Design the planet for a spur-gear differential that has two pairs of them; 100 a year. In each pair, one planet meshes with the left sun, the other with the right, and both with each other.

- Pins: steel, 3 mm, fixed, 10.2 mm from the main axis; the two of a pair stand 8.4 mm apart.
- Suns: 20 teeth, module 0.6, 20°, tips 13.2 mm across. They lie from 2.6 to 6.6 mm on either side of the mid-plane.
- Covers close the space at 6.7 mm on either side. Each planet has a 10.4 mm pocket.
- A planet must not touch the sun that isn't its own.
- Tooth force: 54 N at each mesh. Slow turning, in grease.

Pins 8.4 mm apart and module 0.6 give 14 teeth. What remains free is where the teeth run along the pin.

They run from the gear's own end, 6.6 mm from the mid-plane, to 2.0 mm past it: 8.6 mm in all. That covers the sun's whole 4 mm, and overlaps the partner's teeth by another 4 mm in the middle. They stop 0.6 mm short of the wrong sun. From there a 6 mm hub goes on past that sun, with 0.6 mm between them, so the gear bears on 13.2 mm of pin and can't tilt far.

At 54 N the tooth root sees 54 / (4 × 0.6 × 0.28) = 80 MPa. Free-cutting brass carries that, and runs well on a greased steel pin without a bush. The planet is turned with its 3.05 mm bore, then hobbed.

The model, in build123d:

```python
"""Planet gear."""

import math
from functools import cache
from build123d import *

PLANET_M = 0.6
PLANET_Z = 14
BACKLASH = 0.06
DIFF_W = 6.7
PLANET_W = 8.6


def polar(r, angle, about=(0, 0)):
    return (about[0] + r * math.cos(math.radians(angle)), about[1] + r * math.sin(math.radians(angle)))


CUT = Mode.SUBTRACT


def along_z(sketch, z0, z1, mode=Mode.ADD):
    extrude(Plane.XY.offset(z0) * sketch, z1 - z0, dir=(0, 0, 1), mode=mode)


def section(points):
    """A closed section of (radius, z) points; a third number reaches that point by an arc, anticlockwise if positive."""
    with BuildSketch(Plane.XZ) as sketch:
        with BuildLine():
            for a, b in zip(points, [*points[1:], points[0]]):
                RadiusArc(a[:2], b[:2], -b[2]) if len(b) > 2 else Line(a[:2], b[:2])
        make_face()
    return sketch.sketch


def turned(points, mode=Mode.ADD):
    revolve(section(points), Axis.Z, mode=mode)


def tooth_gap(module, count):
    """The gap after the tooth that stands on the x axis of a 20 degree involute gear."""
    pitch = module * count / 2
    base, tip, foot = pitch * math.cos(math.radians(20)), pitch + module + 0.2, pitch - 1.25 * module
    involute = lambda r: math.degrees(math.tan(a := math.acos(min(base / r, 1))) - a)
    half = lambda r: math.degrees((math.pi * module / 2 + BACKLASH) / 2 / pitch) - involute(pitch) + involute(r)
    flank = lambda r, s: polar(r, 180 / count + s * half(r))
    start = max(base, foot)
    with BuildSketch() as sketch:
        with BuildLine():
            for s in (-1, 1):
                ThreePointArc(*[flank(r, s) for r in (start, (start + tip) / 2, tip)])
                if start > foot:
                    Line(flank(foot, s), flank(start, s))
            for r in (foot, tip):
                Line(flank(r, -1), flank(r, 1))
        make_face()
    return sketch.sketch


def tip_r(module, count):
    return module * (count / 2 + 1)


def gear(module, count, z0, z1, blank):
    """A turned blank whose largest diameter is cut into teeth between z0 and z1."""
    with BuildPart() as gap:
        along_z(tooth_gap(module, count), z0, z1)
    with BuildPart() as part:
        turned(blank)
        with PolarLocations(0, count):
            add(gap.part, mode=CUT)
    return part.part


SUN_FACE = DIFF_W - 0.1
PLANET_GEAR = [(1.525, -SUN_FACE), (3, -SUN_FACE), (3, SUN_FACE - PLANET_W), (tip_r(PLANET_M, PLANET_Z), SUN_FACE - PLANET_W),
               (tip_r(PLANET_M, PLANET_Z), SUN_FACE), (1.525, SUN_FACE)]


@cache
def make_planet_gear():
    return gear(PLANET_M, PLANET_Z, SUN_FACE - PLANET_W, SUN_FACE, PLANET_GEAR)


result = make_planet_gear()
```
